An oil-filled gear case for a drive wheel, bolted under a vehicle; 400 a year. Datum: wheel axis and wheel-side face; x forward, y up, z inward. Vehicle rail on y 59: M8 screws at x −45, 115 and z 8, 38, 68; M6 at x 35, z 23, 53. The cover closes z 76, with M8 screws at (−52, ±34.5), (35, ±52.5), (166, ±13) and 6 mm dowels at (−35, 52.5), (116, −51). A 72 mm bearing cup backs at z −24, outside it a 52 × 7 lip seal; a 40 × 12 bearing starts at x 62.1, z 2. Gears between z 16 and 63: 100 mm across at x 0, 92 at 62.1, 25 at 118.4. The wheel's hub ends at z −38 inside a 118 mm rim; rim and 160 mm tread end at z −7. Motor screws (13 mm heads) enter from the wheel side at (94, ±52), (143, ±52). Wheel load: 5.9 kN at z −41.

The wheel load sits outside the case, so the bearing has to reach out toward it. I put it in an 88 mm neck that runs inside the rim to z −36, 2 mm short of the hub, with about 7.5 mm of wall round the cup.

A closed, stiff shape with bosses suits sand-cast iron at 400 a year. Flanks lean by 1 degree, and the joint face, top and neck end carry 2.5 mm or more to machine off. The floor is 9 mm thick and the wall beside the large gear about 6 mm. The iron is left solid where the cover screws go.

Both bearing seats are bored from the cover side, in one set-up with the dowel holes, because the gear centres depend on them. Two 16 mm grooves, above and below, let a key reach two of the motor screws; the other two pass beside the narrower front end. The M8 chassis threads are 15 mm deep. Two M12 ports on the wheel side take a level plug and a breather.

CAD program (CadQuery, mm):

```python
"""Housing."""

import math
import cadquery as cq

EDGE = 0.5  # lead-in chamfer
DRAFT, CAST_STOCK = 1, 2.5  # the case's flanks lean by the draft
RING_FIT = 0.02  # off the bore: N7 seat of the wheel bearing's cup
SEAL_SINK = 0.5  # a seal's back lies just under the face
PITCH = {2.5: 0.45, 3: 0.5, 4: 0.7, 5: 0.8, 6: 1, 8: 1.25}
HELIX = 15
FAST_MODULE = 1.25
MOTOR_TEETH = 17
LAY_GEAR_TEETH = 70
SLOW_MODULE = 2
LAY_PINION_TEETH = 13
OUTPUT_TEETH = 47
LAY_X = SLOW_MODULE * (LAY_PINION_TEETH + OUTPUT_TEETH) / 2 / math.cos(math.radians(HELIX))
MOTOR_X = LAY_X + FAST_MODULE * (MOTOR_TEETH + LAY_GEAR_TEETH) / 2 / math.cos(math.radians(HELIX))
B30207 = (35, 72, 18.25)
B6203 = (17, 40, 12)
WHEEL_SEAL = (32, 52, 7)
WHEEL_CAGE_ROOM = (65, 3)
BOX_HALF, BOX_T, BOX_END, BOX_CORNER_R = 59, 76, 130, 3
CHANNEL_W, COLLAR_D = 16, 110
RELIEF_X, RELIEF_W, RELIEF_L, RELIEF_DEPTH, RELIEF_R = -17.5, 15, 72, 1, 2.5
CHASSIS_X, CHASSIS_SPAN, CHASSIS_PITCH, CHASSIS_M, CHASSIS_DEPTH = -45, 160, 30, 8, 15
BRACKET_X, BRACKET_M, BRACKET_DEPTH = 35, 6, 10
NOSE_X, NOSE_HALF, NOSE_ROOT = 173, 20, 42
COLLAR_L, NECK_D, NECK_L, LIP_D, AXLE_BOSS_D = 12, 88, 36, 46, 84
FLOOR_T, SLOW_ROOM_D, FAST_ROOM_D, NOSE_WALL, NOSE_ROOM_X = 9, 106, 97, 7, 157
LAY_BOSS_D, LAY_PAD_H, LAY_RELIEF_D, LAY_RELIEF_DEPTH = 54, 4, 33, 1
S_WHEEL_BEARING, S_LAY = -24, 2
S_WHEEL_SEAL = SEAL_SINK - NECK_L
LEVEL_PORT, BREATHER_PORT, PORT_SEAT_DEPTH = (125, -12), (125, 22), 2
COVER_M = 8
COVER_TAP_DEPTH = 15
COVER_SCREWS = [(x, side * y) for x, y in ((-52, 34.5), (35, 52.5)) for side in (1, -1)]
NOSE_SCREWS = [(166, 13), (166, -13)]
DOWELS = [(-35, 52.5), (116, -51)]
DOWEL_D = 6
DOWEL_DEPTH = 9
PLUG_M = 12
PLUG_SEAT_D = 19
FLANGE_R = 57.5
FLANGE_ANGLES = (65, 115, 245, 295)


def polar(radius, angle):
    return radius * math.cos(math.radians(angle)), radius * math.sin(math.radians(angle))


def stepped_bore(start, rows):
    """The contour of a bore through rows of (diameter, end), with a lead-in at its two mouths."""
    first, (last, end) = rows[0][0], rows[-1]
    contour = [(first + 2 * EDGE, start), (first, start + EDGE)]
    for (d, z), (following, _) in zip(rows, rows[1:]):
        contour += [(d, z), (following, z)]
    return contour + [(last, end - EDGE), (last + 2 * EDGE, end)]


def turned(outside):
    """A solid of revolution inside a contour of (diameter, z) that runs toward +z."""
    points = [(0, outside[0][1]), *[(d / 2, z) for d, z in outside], (0, outside[-1][1])]
    return cq.Workplane("XZ").polyline(points).close().revolve(360, (0, 0, 0), (0, 1, 0))


def disc(d, x, z, height):
    return cq.Workplane("XY", origin=(x, 0, z)).circle(d / 2).extrude(height)


def frustum(d, x, z, depth, taper):
    """A disc that reaches down from z and narrows on its way."""
    end_r = d / 2 - depth * math.tan(math.radians(taper))
    return cq.Workplane(obj=cq.Solid.makeCone(d / 2, end_r, depth, cq.Vector(x, 0, z), cq.Vector(0, 0, -1)))


def drafted(face, depth):
    """A face at the parting, drawn down with leaning flanks."""
    return cq.Workplane(obj=cq.Solid.extrudeLinear(face, cq.Vector(0, 0, -depth), DRAFT)).clean()


def tapped_hole(plane, points, d, depth):
    """A blind thread at each point, drilled two pitches deeper."""
    pitch = PITCH[d]
    thread = cq.Workplane(plane).pushPoints(points).circle(d / 2).extrude(-depth)
    drill = cq.Workplane(plane).pushPoints(points).circle((d - pitch) / 2).extrude(-depth - 2 * pitch)
    return thread.union(drill)


def seat(d, depth, edge=EDGE):
    """A flat-bottomed bore with a lead-in."""
    return turned([(d, -depth), (d, -edge), (d + 2 * edge, 0)])


FLANGE_SCREWS = [(MOTOR_X + x, y) for x, y in (polar(FLANGE_R, angle) for angle in FLANGE_ANGLES)]
CHASSIS_HOLES = [(CHASSIS_X + row * CHASSIS_SPAN, BOX_T / 2 + k * CHASSIS_PITCH) for row in (0, 1) for k in (-1, 0, 1)]
BRACKET_HOLES = [(BRACKET_X, (BOX_T + side * CHASSIS_PITCH) / 2) for side in (1, -1)]
INNER_BOSSES = [(0, AXLE_BOSS_D), (LAY_X, LAY_BOSS_D)]
PAD_EDGES = [(-BOX_HALF, 1), (BOX_END, -1)]
S_LAY_BOSS = S_LAY + B6203[2]
S_PARTING = BOX_T + CAST_STOCK


def housing_outline():
    """The casting at its parting; the channels let a key reach the motor's screws."""
    top, r = BOX_HALF + CAST_STOCK + 2, CHANNEL_W / 2
    channel_x, channel_y = FLANGE_SCREWS[1]
    wire = (
        cq.Workplane("XY", origin=(0, 0, S_PARTING))
        .moveTo(-BOX_HALF, -BOX_HALF)
        .lineTo(channel_x - r, -BOX_HALF)
        .lineTo(channel_x - r, -channel_y)
        .threePointArc((channel_x, -channel_y + r), (channel_x + r, -channel_y))
        .lineTo(channel_x + r, -BOX_HALF)
        .lineTo(BOX_END, -BOX_HALF)
        .lineTo(BOX_END, -NOSE_ROOT)
        .lineTo(NOSE_X, -NOSE_HALF)
        .lineTo(NOSE_X, NOSE_HALF)
        .lineTo(BOX_END, NOSE_ROOT)
        .lineTo(BOX_END, top)
        .lineTo(channel_x + r, top)
        .lineTo(channel_x + r, channel_y)
        .threePointArc((channel_x, channel_y - r), (channel_x - r, channel_y))
        .lineTo(channel_x - r, top)
        .lineTo(-BOX_HALF, top)
        .close()
        .val()
    )
    face = cq.Face.makeFromWires(wire)
    face = face.fillet2D(BOX_CORNER_R, [v for v in face.Vertices() if abs(v.Y) > BOX_HALF - 1 or abs(v.X - BOX_END) < 1])
    return face.fillet2D(8, [v for v in face.Vertices() if v.X > NOSE_X - 1])


def gear_room():
    wide, narrow = NOSE_ROOT - NOSE_WALL, NOSE_HALF
    slow_r, fast_r = SLOW_ROOM_D / 2, FAST_ROOM_D / 2
    # where the two round rooms meet, and where the fast one meets the nose
    waist_x = (LAY_X**2 + slow_r**2 - fast_r**2) / (2 * LAY_X)
    waist_y = math.sqrt(slow_r**2 - waist_x**2)
    nose_x = LAY_X + math.sqrt(fast_r**2 - wide**2)
    wire = (
        cq.Workplane("XY", origin=(0, 0, S_PARTING))
        .moveTo(waist_x, waist_y)
        .threePointArc((-slow_r, 0), (waist_x, -waist_y))
        .threePointArc((LAY_X, -fast_r), (nose_x, -wide))
        .lineTo(BOX_END - 2, -wide)
        .lineTo(NOSE_ROOM_X, -narrow)
        .lineTo(NOSE_ROOM_X, narrow)
        .lineTo(BOX_END - 2, wide)
        .lineTo(nose_x, wide)
        .threePointArc((LAY_X, fast_r), (waist_x, waist_y))
        .wire()
        .val()
    )
    face = cq.Face.makeFromWires(wire)
    return face.fillet2D(10, face.Vertices())


def housing_outside():
    return (
        drafted(housing_outline(), S_PARTING)
        .faces("<Z").edges().fillet(1.5)
        .union(frustum(COLLAR_D, 0, 0, COLLAR_L, 2 * DRAFT))
        .union(frustum(NECK_D, 0, -COLLAR_L, NECK_L + CAST_STOCK - COLLAR_L, 2 * DRAFT))
        .edges("%CIRCLE").filter(lambda e: e.Center().z < -1).fillet(3)
        .union(frustum(LAY_BOSS_D, LAY_X, 0, LAY_PAD_H, 30))
    )


def housing_hollow():
    hollow = drafted(gear_room(), S_PARTING - FLOOR_T).faces("<Z").edges().fillet(3)
    for x, d in INNER_BOSSES:
        boss = turned([(d + 9, FLOOR_T - 1), (d + 9, FLOOR_T), (d + 1, FLOOR_T), (d, S_LAY_BOSS + CAST_STOCK)])
        boss = boss.edges(cq.selectors.RadiusNthSelector(1)).fillet(3)
        hollow = hollow.cut(boss.translate((x, 0, 0)))
    return hollow


CUP_SEAT_D = B30207[1] - RING_FIT
S_SEAL_FLOOR, S_CAGE_FLOOR = S_WHEEL_SEAL + WHEEL_SEAL[2], S_WHEEL_BEARING - WHEEL_CAGE_ROOM[1]
AXLE_BORE = [(WHEEL_SEAL[1], S_SEAL_FLOOR), (LIP_D, S_CAGE_FLOOR), (WHEEL_CAGE_ROOM[0], S_WHEEL_BEARING), (CUP_SEAT_D, S_LAY_BOSS)]
OIL_PORTS = [LEVEL_PORT, BREATHER_PORT]

top = cq.Plane(origin=(0, BOX_HALF, 0), xDir=(1, 0, 0), normal=(0, 1, 0))
cover_face = cq.Plane(origin=(0, 0, BOX_T), xDir=(1, 0, 0), normal=(0, 0, 1))

# the machined faces: parting, neck end and top
machined = (
    cq.Workplane("XY")
    .box(600, 400, BOX_T + NECK_L, centered=(True, False, False))
    .translate((0, BOX_HALF - 400, -NECK_L))
)
housing = housing_outside().cut(housing_hollow()).intersect(machined)

for x, inward in PAD_EDGES:
    r = BOX_CORNER_R
    arc_r = r + 0.01
    corner = (
        cq.Workplane("XY", origin=(x, BOX_HALF, S_PARTING))
        .moveTo(inward * r, arc_r - r)
        .threePointArc(
            (inward * (r - arc_r * math.sqrt(0.5)), arc_r * math.sqrt(0.5) - r),
            (inward * (r - arc_r), -r),
        )
        .lineTo(-inward * r, -r)
        .lineTo(-inward * r, r)
        .lineTo(inward * r, r)
        .close()
        .val()
    )
    depth = S_PARTING + 0.2
    lean = cq.Vector(inward * depth * math.tan(math.radians(DRAFT)), 0, -depth)
    housing = housing.cut(cq.Workplane(obj=cq.Solid.extrudeLinear(cq.Face.makeFromWires(corner), lean)))

for x, d in INNER_BOSSES:
    housing = housing.cut(disc(d + 2, x, S_LAY_BOSS, CAST_STOCK))
housing = housing.cut(turned(stepped_bore(-NECK_L, AXLE_BORE)))

housing = housing.cut(cq.Workplane("XY").pushPoints(OIL_PORTS).circle(PLUG_M / 2).extrude(FLOOR_T + 1))
housing = housing.cut(cq.Workplane("XY").pushPoints(OIL_PORTS).circle(PLUG_SEAT_D / 2).extrude(PORT_SEAT_DEPTH))

housing = housing.cut(seat(*B6203[1:]).translate((LAY_X, 0, S_LAY_BOSS)))
housing = housing.cut(disc(LAY_RELIEF_D, LAY_X, S_LAY_BOSS, -B6203[2] - LAY_RELIEF_DEPTH))

relief = (
    cq.Workplane(top)
    .center(RELIEF_X, 0)
    .rect(RELIEF_W, 2 * RELIEF_L)
    .extrude(-RELIEF_DEPTH)
    .edges("|Y")
    .fillet(RELIEF_R)
)
housing = (
    housing.cut(relief)
    .cut(tapped_hole(top, [(x, -z) for x, z in CHASSIS_HOLES], CHASSIS_M, CHASSIS_DEPTH))
    .cut(tapped_hole(top, [(x, -z) for x, z in BRACKET_HOLES], BRACKET_M, BRACKET_DEPTH))
    .cut(tapped_hole(cover_face, COVER_SCREWS + NOSE_SCREWS, COVER_M, COVER_TAP_DEPTH))
    .cut(cq.Workplane(cover_face).pushPoints(DOWELS).circle(DOWEL_D / 2).extrude(-DOWEL_DEPTH - 1))
)

result = housing
```
